- Closes the gearbox that steers a mower's rear wheel; it also carries the gearmotor and the upper bearing of the upright steering shaft.
- Datum: the steering axis at the case's top face; y forward, z up, in mm.
- Case: 2.5 mm walls, about 66 wide, from y = -33 to 64, with screw holes for 3.5 mm screws at (±27, 54) and (±36, 12).
- Bearing: 15 × 24 × 5, from z = 2 to 7, pushed in from above. Side force 410 N. It must line up with a second bearing in the case.
- Motor: on top, with its shaft at y = 36, a 12 mm collar, and M3 threads at (±13.4, 35.3) and (±13.4, 50.8).
- Angle sensor board: underside at z = 10, holes at (±8, -21).
- The gear below has a lug, 4 wide, 10 to 22 from the axis, with its top at z = -1.5. It points to the rear when the wheel is straight, and must be stopped just beyond ±90°.
- 30,000 a year.

The two bearings must stay in line under 410 N, and screws in clearance holes can't ensure that. A spigot, 2.5 mm deep and 1.8 mm thick, therefore fits inside the case's wall with 0.02 mm of play as drawn, which trial mouldings must confirm, and passes the side force on.

Glass-filled PA6 is stiff enough for a 3 mm plate. It is injection moulded, but a moulding scatters by about 0.2 mm, too much for a bearing. The seat is moulded 0.4 mm small at its mouth and then milled to 23.94 mm, a light press for the 24 mm ring. A boss of 29.5 mm surrounds it, and a 2 mm ledge with a 20.5 mm bore carries the outer ring from below.

The motor's collar drops into a 12.3 mm hole, which sets the gears' distance. Two posts lift the sensor board. Two blocks under the plate, 108° to either side of the rear, catch the gear's lug just past a quarter turn.

CAD program (FreeCAD, mm):

```python
"""Steering cover. The origin lies on the ground under the steering axis, so the case's top face, z = 0 in the brief, is at z = 150 here."""

import math
import FreeCAD as App
import Part
from FreeCAD import Vector

FINE = 0.6
WALL = 3.0
PILOT = {2.2: 1.8, 2.9: 2.4, 3.5: 2.9, 4.2: 3.5}  # mouths of the cored holes for thread-forming screws
CLEAR = {2.2: 2.6, 2.9: 3.3, 3.5: 4.0, 4.2: 4.8, 3: 3.4, 4: 4.5, 5: 5.5}
BOSS = {2.2: 5.0, 2.9: 6.2, 3.5: 7.4, 4.2: 8.6}
MODULE = 1
GEAR_TEETH = 54
PINION_TEETH = 18
CASE = [(22, 64, 8), (33, 20, 30), (33, -33, 28)]  # about the steering axis
CASE_TOP = 150
COVER_SCREWS = [(27, 54), (36, 12)]
STEER_MOTOR_PCD = 31
STEER_MOTOR_OFF = 7


def tan(degrees):
    return math.tan(math.radians(degrees))


def polar(radius, degrees, x=0, y=0):
    return x + radius * math.cos(math.radians(degrees)), y + radius * math.sin(math.radians(degrees))


def circle_of(count, radius, start=0, x=0, y=0):
    return [polar(radius, start + 360 * k / count, x, y) for k in range(count)]


def both(points):
    """The points and their mirror images in x."""
    return [(side * p[0], *p[1:]) for p in points for side in ((1, -1) if p[0] else (1,))]


def mirrored(half):
    """A whole outline from its right half."""
    return [*half, *[(-p[0], *p[1:]) for p in reversed(half) if p[0]]]


def rect(x0, x1, y0, y1, r=0):
    return [(x0, y0, r), (x1, y0, r), (x1, y1, r), (x0, y1, r)]


def oblong(x, y, wide, long, r=0):
    return rect(x - wide / 2, x + wide / 2, y - long / 2, y + long / 2, r)


def outline(corners, z, grow=0):
    """The wire at height z of a convex polygon whose corners (x, y, radius) are rounded, its sides moved outward by grow."""
    arcs = []
    for before, (x, y, r), after in zip(corners[-1:] + corners[:-1], corners, corners[1:] + corners[:1]):
        at = Vector(x, y, z)
        u = (Vector(before[0], before[1], z) - at).normalize()
        v = (Vector(after[0], after[1], z) - at).normalize()
        inward = (u + v).normalize()
        half = u.getAngle(v) / 2
        centre = at + inward * (r / math.sin(half))
        scale = (r + grow) / r
        a = centre + (at + u * (r / math.tan(half)) - centre) * scale
        b = centre + (at + v * (r / math.tan(half)) - centre) * scale
        arcs.append((a, centre - inward * (r + grow), b))
    edges = []
    for (a, middle, b), following in zip(arcs, arcs[1:] + arcs[:1]):
        edges += [Part.Arc(a, middle, b).toShape(), Part.LineSegment(b, following[0]).toShape()]
    return Part.Wire(edges)


def prism(corners, z0, z1, draft=FINE, grow=0):
    """An outline raised from z0, where its sizes hold, to z1. It narrows by the draft, or widens if that is negative."""
    high = abs(z1 - z0)
    return Part.makeLoft([outline(corners, z0, grow), outline(corners, z1, grow - high * tan(draft))], True, True)


def peg(x, y, d, z0, z1, draft=0):
    """A round of diameter d at z0 that narrows by the draft toward z1."""
    high = abs(z1 - z0)
    base, direction = Vector(x, y, z0), Vector(0, 0, z1 - z0)
    if draft:
        return Part.makeCone(d / 2, d / 2 - high * tan(draft), high, base, direction)
    return Part.makeCylinder(d / 2, high, base, direction)


def bosses(points, d, tip, root, draft=FINE):
    """Bosses of diameter d at their tips, which widen toward their roots."""
    return [peg(x, y, d, tip, root, -draft) for x, y in points]


def holes(points, d, mouth, floor, draft=0):
    return [peg(x, y, d, mouth, floor, draft) for x, y in points]


def pilots(points, screw, mouth, floor):
    return holes(points, PILOT[screw], mouth, floor, FINE)


PINION_Y = MODULE * (GEAR_TEETH + PINION_TEETH) / 2
STEER_MOTOR_THREADS = circle_of(6, STEER_MOTOR_PCD / 2, 30, 0, STEER_MOTOR_OFF)
STEER_MOTOR_SCREWS = [(x, y + PINION_Y) for x, y in STEER_MOTOR_THREADS if abs(x) > 1]
UPPER_BEARING_Z = CASE_TOP + 2
READER_SCREWS = both([(8, -21)])
UPPER_BEARING_TOP = UPPER_BEARING_Z + 5
CASE_WALL = 2.5
UPPER_SEAT = (23.94, UPPER_BEARING_TOP, UPPER_BEARING_Z)

top = CASE_TOP + WALL
plate = prism(mirrored(CASE), CASE_TOP, top, FINE, -0.2)

# a spigot that fits the case keeps the bearings in line and takes their side force
spigot = prism(mirrored(CASE), CASE_TOP, CASE_TOP - 2.5, FINE, -CASE_WALL - 0.02)
spigot = spigot.cut(prism(mirrored(CASE), CASE_TOP, CASE_TOP - 3, -FINE, -CASE_WALL - 1.8))

solids = [spigot]
solids += bosses(both(COVER_SCREWS), 11.4, top, CASE_TOP)
solids += bosses([(0, 0)], 29.5, UPPER_BEARING_TOP, top)
solids += bosses(READER_SCREWS, BOSS[2.9], top + 7, top)
solids += [prism(oblong(*polar(19, 270 + way * 108), 4, 4, 1), CASE_TOP, CASE_TOP - 3.5) for way in (1, -1)]  # stops for the gear's lug
cover = plate.multiFuse(solids).removeSplitter()

cuts = holes([(0, 0)], *UPPER_SEAT)
cuts += holes([(0, 0)], 20.5, CASE_TOP, top)
cuts += holes([(0, PINION_Y)], 12.3, CASE_TOP, top)
cuts += holes(STEER_MOTOR_SCREWS, CLEAR[3], CASE_TOP, top)
cuts += holes(both(COVER_SCREWS), CLEAR[3.5], CASE_TOP, top)
cuts += pilots(READER_SCREWS, 2.9, top + 7, top - 1)

result = cover.cut(cuts).removeSplitter()
Part.show(result)
```
